- Outer layer of a frog-shaped robot shell, with the look of crinkled papier-mache, painted by pupils.
- It covers a glued card core of flat facets with edges rounded to 4 mm: 189 long, 183 wide and 88 high outside, with a flat roof, sloping sides and an upright skirt. Between the centres of its rounded edges the roof is 80 × 74, each slope runs 50.5 out and 47 down, and the skirt is 37 high; facets at 45° in plan close the four corners.
- Datum: middle of the core's rim. Openings to keep clear: an arch in the middle of each long side, 60 wide at the rim, 38 at the top, 17 high; a gap in the middle of each end, 14 wide and 12 high, for a sliding stem.
- Eyes are glued astride the roof's side edges, and lips on the front slope. Both need a flat seat. Each eye is a dome 42 across and 30 long that points forward; the middle of its back lies 38 behind the datum, 42 to the side and 82 up, with a 3 mm lid behind it. The mouth, lips included, reaches 52 to either side, on to the corner facets, and from 39.5 to 80 up.
- Handled daily and lifted at the arches; indoors. 30 a year.

One sheet of felt, 0.8 mm thick, is soaked in paste, laid over the core, slit at the corners and trimmed at the openings. Paste and paint set it hard. The core serves as the form, so no mould is needed, and one sheet replaces several layers that would each have to dry.

Uncut, the felt would stand in folds at the corners. Between two sides it has 167 mm at the rim, a quarter circle with the 69 mm slope and the 37 mm skirt as its radius, and the shell is only 71 mm wide there. So at each corner it is slit from the rim along both upright edges, one slit running on up to the roof, and the overlaps are cut away until the edges butt. Paste closes the joints.

It follows the facets closely and comes out 190.6 × 184.6 × 88.8 mm before it is wrinkled. The arches and end gaps match those in the card.

While wet it is pinched into sharp wrinkles up to 0.5 mm high that die away at both ends. They run differently on roof, slopes and skirt. A few puckers fan out over each side slope from the foot of the eye, as if the paper had been gathered there.

The felt stays smooth under the eyes and mouth, so that those pieces glue down without gaps, and round the openings.

The part in CadQuery (millimetres):

```python
"""Skin."""

import math
import cadquery as cq

SIDES = (1, -1)  # left, right
PAIRS = [(a, b) for a in SIDES for b in SIDES]
DECK_L = 192
DECK_W = 192
ROOF_L, ROOF_W = 80, 74
SLOPE_RUN, SLOPE_RISE = 50.5, 47
SKIRT_H = 37
FOLD_R, CARD_T, PAPER_T = 3, 1, 0.8
CORE_OUT = FOLD_R + CARD_T
SKIN_OUT = CORE_OUT + PAPER_T
ROOF_H = SKIRT_H + SLOPE_RISE
ARCH_FOOT, ARCH_TOP, ARCH_H, ARCH_R = 60, 38, 17, 9
STEM_GAP_W, STEM_GAP_H = 14, 12
WRINKLE_SEED, WRINKLE_GAP, WRINKLE_ROOT = 5, 3, 0.1
WRINKLES = {  # kind of facet: mm2 a wrinkle, lean from level, its scatter, shortest, longest, width, height
    "roof": (170, 70, 25, 10, 24, 2.8, 0.45),
    "slope": (70, 128, 22, 9, 24, 2.8, 0.5),
    "gusset": (110, 125, 25, 9, 22, 2.8, 0.45),
    "corner": (170, 92, 8, 10, 26, 2.6, 0.4),
    "skirt": (260, 165, 25, 8, 18, 2.4, 0.28),
}
PUCKERS, PUCKER_FROM, PUCKER_STEP, PUCKER_L = 7, -100, 14, 9  # the felt is gathered round the foot of each eye
EYE_X, EYE_Y, EYE_Z = -38, 42, 82  # middle of the eye's back
EYE_R = 21
EYE_L = 30
FACE_CARD_T = 3
LIP_CORNER_R = 6
MOUTH_CORNER = (46, 74)  # y, z
UPPER_LIP = [(37, 74.5), (26, 70), (13, 66.5), (0, 65.5)]
LOWER_LIP = [(46, 66), (38, 58), (22, 47.5), (0, 43.5)]
STRIP = 10


class Chance:
    """Repeatable random numbers from a seed (Mersenne Twister, MT19937)."""

    SIZE = 624

    def __init__(self, seed):
        state = [19650218]
        for i in range(1, self.SIZE):
            state.append((1812433253 * (state[-1] ^ (state[-1] >> 30)) + i) & 0xFFFFFFFF)
        i = 1
        for k in range(2 * self.SIZE - 1):
            mixed = state[i - 1] ^ (state[i - 1] >> 30)
            if k < self.SIZE:
                state[i] = ((state[i] ^ (mixed * 1664525)) + seed) & 0xFFFFFFFF
            else:
                state[i] = ((state[i] ^ (mixed * 1566083941)) - i) & 0xFFFFFFFF
            i += 1
            if i == self.SIZE:
                state[0] = state[-1]
                i = 1
        state[0] = 0x80000000
        self.state, self.at, self.spare = state, 0, None

    def word(self):
        state, i = self.state, self.at
        y = (state[i] & 0x80000000) | (state[(i + 1) % self.SIZE] & 0x7FFFFFFF)
        y = state[(i + 397) % self.SIZE] ^ (y >> 1) ^ (0x9908B0DF if y & 1 else 0)
        state[i] = y
        self.at = (i + 1) % self.SIZE
        y ^= y >> 11
        y ^= (y << 7) & 0x9D2C5680
        y ^= (y << 15) & 0xEFC60000
        return y ^ (y >> 18)

    def random(self):
        high = self.word() >> 5
        low = self.word() >> 6
        return (high * 2**26 + low) / 2**53

    def uniform(self, a, b):
        return a + (b - a) * self.random()

    def gauss(self, mean, scatter):
        z, self.spare = self.spare, None
        if z is None:
            angle = self.random() * 2 * math.pi
            radius = math.sqrt(-2 * math.log(1 - self.random()))
            z, self.spare = math.cos(angle) * radius, math.sin(angle) * radius
        return mean + z * scatter


def polar(radius, degrees):
    return radius * math.cos(math.radians(degrees)), radius * math.sin(math.radians(degrees))


def shell_facets():
    """The corners of the shell's 17 facets, by kind and by the way they face in x and y."""
    x, y = ROOF_L / 2, ROOF_W / 2
    out_x, out_y = x + SLOPE_RUN, y + SLOPE_RUN
    facets = {("roof", 0, 0): [(x, y, ROOF_H), (-x, y, ROOF_H), (-x, -y, ROOF_H), (x, -y, ROOF_H)]}
    for s in SIDES:
        facets["slope", s, 0] = [(s * x, y, ROOF_H), (s * x, -y, ROOF_H), (s * out_x, -y, SKIRT_H), (s * out_x, y, SKIRT_H)]
        facets["slope", 0, s] = [(x, s * y, ROOF_H), (-x, s * y, ROOF_H), (-x, s * out_y, SKIRT_H), (x, s * out_y, SKIRT_H)]
    for a, b in PAIRS:
        facets["gusset", a, b] = [(a * x, b * y, ROOF_H), (a * out_x, b * y, SKIRT_H), (a * x, b * out_y, SKIRT_H)]
    for (kind, a, b), corners in list(facets.items())[1:]:
        p, q = corners[-2:]
        facets["skirt" if kind == "slope" else "corner", a, b] = [p, q, (*q[:2], 0), (*p[:2], 0)]
    return {name: [cq.Vector(*c) for c in corners] for name, corners in facets.items()}


FACETS = shell_facets()


def facet_plane(name, grown=0):
    """A facet's plane, looking outward, with x level."""
    corners = FACETS[name]
    middle = sum(corners, cq.Vector()) / len(corners)
    normal = (corners[1] - corners[0]).cross(corners[2] - corners[0]).normalized()
    normal = normal * math.copysign(1, normal.dot(middle))
    level = cq.Vector(1, 0, 0) if name[0] == "roof" else cq.Vector(0, 0, 1).cross(normal)
    return cq.Plane(middle + normal * grown, level, normal)


def facet_outline(name, corners):
    """Corners in a facet's own plane, counter-clockwise."""
    plane = facet_plane(name)
    corners = [plane.toLocalCoords(c) for c in corners]
    return sorted(((c.x, c.y) for c in corners), key=lambda c: math.atan2(c[1], c[0]))


def shell_form(grown):
    """The solid shell, grown by so much from the centres of its edges; it runs on below the rim."""
    diagonal = (ROOF_L + ROOF_W) / 2 / math.sqrt(2), SLOPE_RUN / math.sqrt(2)
    form = cq.Workplane("XY").box(2 * DECK_L, 2 * DECK_L, 4 * ROOF_H)
    for turn, top, run in ((0, ROOF_L / 2, SLOPE_RUN), (90, ROOF_W / 2, SLOPE_RUN), (45, *diagonal), (135, *diagonal)):
        half = [(top + run, -STRIP), (top + run, SKIRT_H), (top, ROOF_H)]
        form = form.intersect(
            cq.Workplane("XZ", origin=(0, DECK_L, 0))
            .polyline(half + [(-u, v) for u, v in reversed(half)])
            .close()
            .extrude(2 * DECK_L)
            .rotate((0, 0, 0), (0, 0, 1), turn)
        )
    outside = max(form.solids().shell(grown).val().Shells(), key=lambda s: s.Area())
    return cq.Workplane(obj=cq.Solid.makeSolid(outside))


def shell_openings():
    """The side arches and the gaps for the stem, as solids to cut with."""
    lean = (ARCH_FOOT - ARCH_TOP) / 2 / ARCH_H
    reach = DECK_W / 2 + STRIP
    foot = ARCH_FOOT / 2 + lean * STRIP
    return (
        cq.Workplane("XZ", origin=(0, reach, 0))
        .polyline([(foot, -STRIP), (ARCH_TOP / 2, ARCH_H), (-ARCH_TOP / 2, ARCH_H), (-foot, -STRIP)])
        .close()
        .extrude(2 * reach)
        .edges("|Y and >Z")
        .fillet(ARCH_R)
        .union(cq.Workplane("XY").box(DECK_L + 2 * STRIP, STEM_GAP_W, 2 * STEM_GAP_H))
    )


def on_face(y, z, proud=0):
    """The point of the frog's face at y and z, so far off the skin."""
    spots = []
    for name in (("slope", 1, 0), ("gusset", 1, 1), ("gusset", 1, -1)):
        plane = facet_plane(name, SKIN_OUT + proud)
        spots.append(cq.Vector((plane.origin - cq.Vector(0, y, z)).dot(plane.zDir) / plane.zDir.x, y, z))
    return min(spots, key=lambda spot: spot.x)


def is_bare(spot):
    """True where the skin lies flat: under the eyes and the mouth, and round the openings."""
    y = abs(spot.y)
    under_eye = EYE_X - FACE_CARD_T - 3 < spot.x and math.hypot(max(spot.x - EYE_X, 0) * EYE_R / EYE_L, y - EYE_Y, spot.z - EYE_Z) < EYE_R + 4
    lip = [MOUTH_CORNER, *LOWER_LIP, *UPPER_LIP]
    under_mouth = spot.x > ROOF_L / 2 and (y < ROOF_W / 2 or any((cq.Vector(spot.x, y, spot.z) - on_face(*p)).Length < 2 * LIP_CORNER_R for p in lip)) and spot.z > SKIRT_H
    at_arch = spot.z < ARCH_H + 2 and abs(spot.x) < ARCH_FOOT / 2 + 2
    at_stem = spot.z < STEM_GAP_H + 2 and y < STEM_GAP_W / 2 + 2
    return under_eye or under_mouth or at_arch or at_stem


def wrinkle(spine, normal, width, height):
    """A crease of felt along a line of points: sharp on top, dying away at both ends."""
    sections = []
    for k, spot in enumerate(spine):
        size = 0.12 if k in (0, len(spine) - 1) else 1
        across = (spine[-1] - spine[0]).cross(normal).normalized() * (width * size / 2)
        root = spot - normal * WRINKLE_ROOT
        top = root + normal * ((height + WRINKLE_ROOT) * size)
        sections.append(cq.Wire.makePolygon([root - across, root + across, top], close=True))
    return cq.Solid.makeLoft(sections, True)


def puckers(name):
    """Lines that fan out over a side slope from the foot of its eye."""
    if name[:2] != ("slope", 0):
        return []
    plane, lines = facet_plane(name, SKIN_OUT), []
    middle = plane.toLocalCoords(cq.Vector(EYE_X, name[2] * EYE_Y, EYE_Z))
    for k in range(1, PUCKERS):
        angle = PUCKER_FROM + k * PUCKER_STEP
        x, y = polar(1, angle)
        foot = cq.Vector(middle.x - name[2] * x * (EYE_L + 2), middle.y + y * (EYE_R + 2), 0)
        along, down = polar(PUCKER_L / 4, angle / 2 - 30)
        lines.append([foot + cq.Vector(-name[2] * along, down, 0) * step for step in range(5)])
    return lines


def along_line(spine):
    return [(spot.x, spot.y) for p, q in zip(spine, spine[1:]) for spot in (p, (p * 2 + q) / 3, (p + q * 2) / 3, q)]


def wrinkle_lines():
    """Where the pasted felt is wrinkled: facet, line and size of each wrinkle."""
    chance, lines = Chance(WRINKLE_SEED), []
    for name in FACETS:
        share, lean, scatter, shortest, longest, width, height = WRINKLES[name[0]]
        plane, outline = facet_plane(name, SKIN_OUT), facet_outline(name, FACETS[name])
        corners = [cq.Vector(*c, 0) for c in outline]
        rim = [(p, (q - p).normalized()) for p, q in zip(corners, corners[1:] + corners[:1])]
        area = sum(p.cross(q).z for p, q in zip(corners, corners[1:] + corners[:1])) / 2
        taken, wanted = [spot for spine in puckers(name) for spot in along_line(spine)], len(lines) + round(area / share)
        lines += [(name, spine, width, height) for spine in puckers(name)]
        for _ in range(round(area / 5)):
            heading, step = chance.gauss(lean, scatter), chance.uniform(shortest, longest) / 4
            middle = cq.Vector(*[chance.uniform(min(along), max(along)) for along in zip(*outline)], 0)
            spine = [middle - cq.Vector(*polar(2 * step, heading), 0)]
            for _ in range(4):
                spine.append(spine[-1] + cq.Vector(*polar(step, heading + chance.uniform(-1, 1) * min(scatter, 20)), 0))
            if len(lines) == wanted or any(way.cross(spot - p).z < width * 0.6 for p, way in rim for spot in spine):
                continue
            fine = along_line(spine)
            if all(math.dist(a, b) > WRINKLE_GAP for a in fine for b in taken) and not any(is_bare(plane.toWorldCoords(spot)) for spot in spine):
                taken += fine
                lines.append((name, spine, width, height * chance.uniform(0.8, 1)))
    return lines


def skin_wrinkles(grown):
    planes = {name: facet_plane(name, grown) for name in FACETS}
    return [wrinkle([planes[name].toWorldCoords(spot) for spot in spine], planes[name].zDir, width, height) for name, spine, width, height in wrinkle_lines()]


below_rim = cq.Workplane("XY").box(2 * DECK_L, 2 * DECK_L, 4 * STRIP).translate((0, 0, -2 * STRIP))

skin = (
    shell_form(SKIN_OUT)
    .cut(shell_form(CORE_OUT))
    .cut(below_rim)
    .cut(shell_openings())
    .union(cq.Workplane("XY").newObject(skin_wrinkles(SKIN_OUT)))
)

result = skin
```
